Two cables, 6 and 5 mm thick, run along an open channel in the foot of a motion platform's leg. They need something to be tied to, so that a tug never reaches their plugs. Allow for 100 N if someone trips on a lead.

The channel is 20 mm wide and 24 mm deep, cut into a flat top face 68 mm wide. From the channel's centre line, there is an M3 thread 15.5 mm to each side, 7 mm deep. Hands and neighbouring leads pass close over the foot, so nothing should catch. One goes on each leg: 240 a year.

A flat strip across the channel is enough. It is cut by laser from 4 mm 6061-T6, 42 mm long and 16 mm wide, with 2 mm corners. The cables lie under it and are tied round it.

With the full tug at mid span, the bending is 100 N × 31 mm / 4 = 775 N·mm. Over a section of 42 mm³ that is 18 MPa, so strength isn't what sets the thickness. The screws are: a countersunk M3 head takes 1.7 mm, and 4 mm leaves 2.3 mm of metal under it. The heads then lie flush and catch nothing. Beyond each head 2.1 mm of metal remains to the end of the strip.

After cutting, the edges are rounded to 0.5 mm all round the outline, above and below. Left square by the laser, they would cut into the ties under a tug and chafe the cables, and they could scratch a passing hand. Between each head and the rounded end, 1.6 mm of the top stays flat.

CAD program (CadQuery, mm):

```python
"""Cable keeper."""

import cadquery as cq

CLEAR = {3: 3.4, 4: 4.5, 5: 5.5, 6: 6.6, 8: 9, 10: 10.5}
SUNK_HEAD = 2.24  # ISO 10642 head, in thread diameters
KEEPER = (16, 42, 4)
KEEPER_SCREW_Y = 15.5
KEEPER_EDGE = 0.5  # radius, easy on ties, cables and hands


def sunk(points, d):
    """A clearance hole into -z, countersunk for ISO 10642."""
    return points.cskHole(CLEAR[d], SUNK_HEAD * d, 90)


keeper = (
    cq.Workplane("XY")
    .box(*KEEPER, centered=(True, True, False))
    .edges("|Z")
    .fillet(2)
    .faces("|Z")
    .edges()
    .fillet(KEEPER_EDGE)  # before the holes, whose edges stay as cut
)
keeper = sunk(
    keeper.faces(">Z")
    .workplane(origin=(0, 0, KEEPER[2]))
    .pushPoints([(0, s * KEEPER_SCREW_Y) for s in (-1, 1)]),
    3,
)

result = keeper
```
